- Short shaft that carries the flange drive across the tilt joint of a robot's wrist, from a ring gear at one end to a mitre gear at the other.
- Datum: the face of a 0.5 mm shim that lies on the first bearing.
- Both shims are 0.5 mm nominal: each is picked at assembly, to set the mesh of the gear at its end.
- Going down from there: shim, two 25 × 47 × 12 bearings with a 5 mm spacer between them, a second 0.5 mm shim at 29.5 to 30, then the ring gear's hub from 30 to 57.5.
- That hub has an involute spline, module 1, 22 teeth, pressure angle 20°, and an end plate with an M8 screw, which clamps the stack with 18 kN.
- Going up: the mitre gear has a 70 mm bore and seats 8.5 mm above the datum, with twelve M3 screws and four 3 mm dowels on a 63.5 mm circle.
- Peak torque 130 N m, both ways. Grease.
- 100 a year.

Torque of 130 N m has to pass a 25 mm bearing bore, so I turn the shaft in 42CrMo4 and hob the spline.

A 19 mm neck between spline and journal lets the hob run out. It is the weakest section: with the end of the M8's hole in it, torsion gives about 98 MPa.

A 32 mm collar bears on the shim. Above it a 70 mm disc, 7.5 mm thick, centres the mitre gear on its rim. The dowel holes are reamed under size, for a press fit.

The lengths are meant to keep the clamp honest. The 25 mm journal ends 0.1 mm short of the ring gear's hub, and the spline ends 1 mm short of the end plate. At nominal sizes the screw therefore squeezes hub, shims, bearings and spacer, and doesn't bottom on the shaft.

By itself, the 0.1 mm is too little. Narrow bearings don't use it up, since thicker shims then keep the gears in their places. But the journal is 29.9 mm long, and with no tolerance of its own it may come out 0.2 mm longer (ISO 2768-m): a hub with a plain bore then lands on the journal, and the bearings are left loose by 0.1 mm. Errors of gears and housings, which call for thinner shims, can add to that.

A shorter journal is no cure: it centres the second shim, and reaches only 0.4 mm into it, of which 0.2 mm is chamfer. So I ask the ring gear's designer to open the mouth of the hub's bore to 26 mm, 1 mm deep, so that the journal can run into it. The journal then has 1.1 mm to go before it touches the hub; if it comes out 0.2 mm longer, 0.9 mm is left for thinner shims. The clamp depends on this recess: a hub without it mustn't be fitted.

The spline's gap has to allow for the same errors. From collar to spline end the shaft is 56.5 mm long, and may come out 0.3 mm longer, which alone would use up a gap of 0.3 mm. Of the 1 mm, 0.7 mm is left for thinner shims and a short hub.

CAD program (CadQuery, mm):

```python
"""Cross shaft. Up is +z; the brief's datum, the face of the shim, lies at z = -59.5."""

import math
import cadquery as cq

PITCH = {3: 0.5, 8: 1.25}
SLIP = 0.04
PRESS = 0.02  # comes off the hole for a pressed standard part
NIP = 0.1  # stays open beside a clamped bearing ring, so that the screws bear on the ring
SHIM = 0.5


def circle_of(across, count):
    """Spots on a pitch circle."""
    turns = [math.radians(k * 360 / count) for k in range(count)]
    return [(across / 2 * math.cos(t), across / 2 * math.sin(t)) for t in turns]


PRESSURE_ANGLE = math.radians(20)


def flank_of(module, count):
    """Radius and half angle of an involute tooth, from its root to past its tip."""
    pitch = module * count / 2
    base, root, tip = pitch * math.cos(PRESSURE_ANGLE), pitch - 1.25 * module, pitch + 1.05 * module

    def involute(r):
        a = math.acos(min(base / r, 1))
        return math.tan(a) - a

    radii = [root, base + 0.05 * module, (base + tip) / 2 - 0.1 * module, tip]
    return [(r, math.pi * module / 2 / (2 * pitch) + involute(pitch) - involute(r)) for r in radii]


CASE_BACK = -126
WRIST_BEARING = (70, 100, 13)
J6_BEARING_AT = -54
EAR_BACK = -60
HUB_END = -89
CROSS_END = CASE_BACK + 9
# Involute spline, tight on its flanks; ends 1 short of the end plate, which must not bottom on it
SPLINE_MODULE, SPLINE_COUNT = 1, 22
SPLINE_START, SPLINE_END = CROSS_END + 1, -100
SPLINE_TIP = SPLINE_MODULE * (SPLINE_COUNT + 2)
CROSS_BEARING = (25, 47, 12)  # 7005, a pair back to back
MITRE_SEAT = J6_BEARING_AT + 3
MITRE_HOLES = circle_of(63.5, 16)
MITRE_PINS, MITRE_BOLTS = MITRE_HOLES[::4], [spot for k, spot in enumerate(MITRE_HOLES) if k % 4]
SPLINE_NECK = 19  # under the roots, for the hob to run out
EDGE = 0.2  # chamfer on every outer edge

# The journal may run into the ring gear's hub, whose bore must be opened to 26 at its mouth, 1 deep
tip, neck, journal = SPLINE_TIP / 2, SPLINE_NECK / 2, CROSS_BEARING[0] / 2
shoulder, flange = 32 / 2, (WRIST_BEARING[0] - SLIP) / 2
journal_start, journal_end = HUB_END - SHIM + NIP, EAR_BACK + SHIM
flange_start = EAR_BACK + 1.5
shaft = (
    cq.Workplane("XZ")
    .polyline([
        (0, SPLINE_START),
        (tip - EDGE, SPLINE_START),
        (tip, SPLINE_START + EDGE),
        (tip, SPLINE_END - EDGE),
        (tip - EDGE, SPLINE_END),
        (neck, SPLINE_END),
        (neck, journal_start),
        (journal - EDGE, journal_start),
        (journal, journal_start + EDGE),
        (journal, journal_end),
        (shoulder - EDGE, journal_end),
        (shoulder, journal_end + EDGE),
        (shoulder, flange_start),
        (flange - EDGE, flange_start),
        (flange, flange_start + EDGE),
        (flange, MITRE_SEAT - EDGE),
        (flange - EDGE, MITRE_SEAT),
        (0, MITRE_SEAT),
    ])
    .close()
    .revolve(360, (0, 0), (0, 1))
)

# Spline, with a tooth on +x
half = math.pi / SPLINE_COUNT
flank = [(r * math.cos(half - a), r * math.sin(half - a)) for r, a in flank_of(SPLINE_MODULE, SPLINE_COUNT)]
(u0, v0), (u1, v1), (u2, v2), (u3, v3) = flank
gap = (
    cq.Workplane("XY", origin=(0, 0, SPLINE_START))
    .moveTo(u0, v0)
    .lineTo(u1, v1)
    .threePointArc((u2, v2), (u3, v3))
    .lineTo(u3 + 1, v3)
    .lineTo(u3 + 1, -v3)
    .lineTo(u3, -v3)
    .threePointArc((u2, -v2), (u1, -v1))
    .lineTo(u0, -v0)
    .close()
    .extrude(SPLINE_END - SPLINE_START)
)
for k in range(SPLINE_COUNT):
    shaft = shaft.cut(gap.rotate((0, 0, 0), (0, 0, 1), (k + 0.5) * 360 / SPLINE_COUNT))

# M8 in the spline end, 15 deep, over its drilled pilot
pilot, pilot_end = 6.8, SPLINE_START + 15 + 2.5 * PITCH[8]
thread = (
    cq.Workplane("XZ")
    .polyline([
        (0, SPLINE_START),
        (8 / 2, SPLINE_START),
        (8 / 2, SPLINE_START + 15),
        (pilot / 2, SPLINE_START + 15),
        (pilot / 2, pilot_end),
        (0, pilot_end + 0.3 * pilot),
    ])
    .close()
    .revolve(360, (0, 0), (0, 1))
)
shaft = shaft.cut(thread)

# M3 threads and dowel holes, through the flange
seat = cq.Workplane("XY", origin=(0, 0, MITRE_SEAT))
shaft = shaft.cut(seat.pushPoints(MITRE_BOLTS).circle(3 / 2).extrude(-9))
shaft = shaft.cut(seat.pushPoints(MITRE_PINS).circle((3 - PRESS) / 2).extrude(-9))

result = shaft
```
